An inspection drone lights the wall ahead with an LED strip on each front corner. The strip needs a holder that also leads its wires in. Datum: centre of the flat mounting face, z forward, y along the strip.

- LED: 48 x 8 mm, 2 mm thick, 6 W, glued on, facing forward.
- Mounting: four M3 screws from behind at (±5, ±24), standing 5.5 mm proud of the mounting face, an aluminium plate.
- A three-core lead, 2.4 mm across, arrives from one side. A 2 mm lead goes on from the LED to a sensor on the other side, whose opening is at y -2, z 7.
- That sensor's case begins 13.8 mm from the centre.
- Keep it within 15 mm in z.
- Knocks, dust and damp. 60 a year.

Six watts in a strip this small needs metal behind it, so the holder is a solid 6061 block that passes heat to the plate it is bolted to. Printed plastic would trap it. At 60 a year milling from bar is the direct way.

The block is 17 x 60 x 13 mm, which leaves 5 mm to the sensor's case. A pocket of 10 x 50 mm, 2.6 mm deep, locates the LED with 1 mm of room all round for glue. Its rim stands 0.6 mm in front of the LED and takes the knocks; in a 12 mm block with a 1.6 mm pocket, the bare LED would stand 0.4 mm proud and take them itself. The rim is 1 mm away from the LED, so it shades only light within 31° of the LED's face.

Four M3 threads, 6.5 mm deep, take the 5.5 mm of screw and stop 3.9 mm short of the pocket. A 4 mm hole runs right across at y -2, z 7, in line with the sensor's opening. A 9.6 x 4 mm slot joins it to the pocket's floor, so both leads reach the back of the LED under cover. That alone doesn't keep damp out: the hole is open round the leads at both ends, and the slot reaches 0.8 mm past the LED on each side. So hole and slot are filled with neutral-cure silicone once the leads and the LED are in, pressed in at one end of the hole until it comes out at the other and on both sides of the LED. To change the LED or a lead, it has to be picked out again.

CAD program (build123d, mm):

```python
"""Lamp housing."""

from build123d import *

SIDES = (1, -1)
X = Vector(1, 0, 0)
Z = Vector(0, 0, 1)
M3 = 3
EAR_PITCH = 48
EAR_ACROSS = 10
EAR_HOLES = [(x * EAR_ACROSS / 2, y * EAR_PITCH / 2) for x in SIDES for y in SIDES]
LAMP_W, LAMP_H, LAMP_T, LAMP_TAP = 17, 60, 13, 6.5
COB_W, COB_L, COB_T = 8, 48, 2.6  # width and length of the LED, and depth of its pocket, whose rim stands 0.6 in front of the LED
LAMP_WAY, WAY_D, LAMP_WINDOW = (-2, 7), 4, 9.6  # y and z of the cable way across the housing, its diameter, and the length of the slot that opens it to the back of the LED; both are filled with silicone round the leads


def peg(start, way, d, length, mode=Mode.ADD):
    add(Solid.make_cylinder(d / 2, length, Plane(start, z_dir=way)), mode=mode)


def bore(start, way, d, length):
    peg(start, way, d, length, Mode.SUBTRACT)


with BuildPart() as housing:
    with BuildSketch():
        RectangleRounded(LAMP_W, LAMP_H, 2)
    extrude(amount=LAMP_T)
    with BuildSketch(Plane.XY.offset(LAMP_T)):
        RectangleRounded(COB_W + 2, COB_L + 2, 2.5)
    extrude(amount=-COB_T, mode=Mode.SUBTRACT)
    for x, y in EAR_HOLES:
        bore((x, y, 0), Z, M3, LAMP_TAP)
    bore((-LAMP_W / 2, *LAMP_WAY), X, WAY_D, LAMP_W)
    with BuildSketch(Plane((0, *LAMP_WAY))):
        SlotOverall(LAMP_WINDOW, WAY_D)
    extrude(amount=LAMP_T, mode=Mode.SUBTRACT)

result = housing.part
```
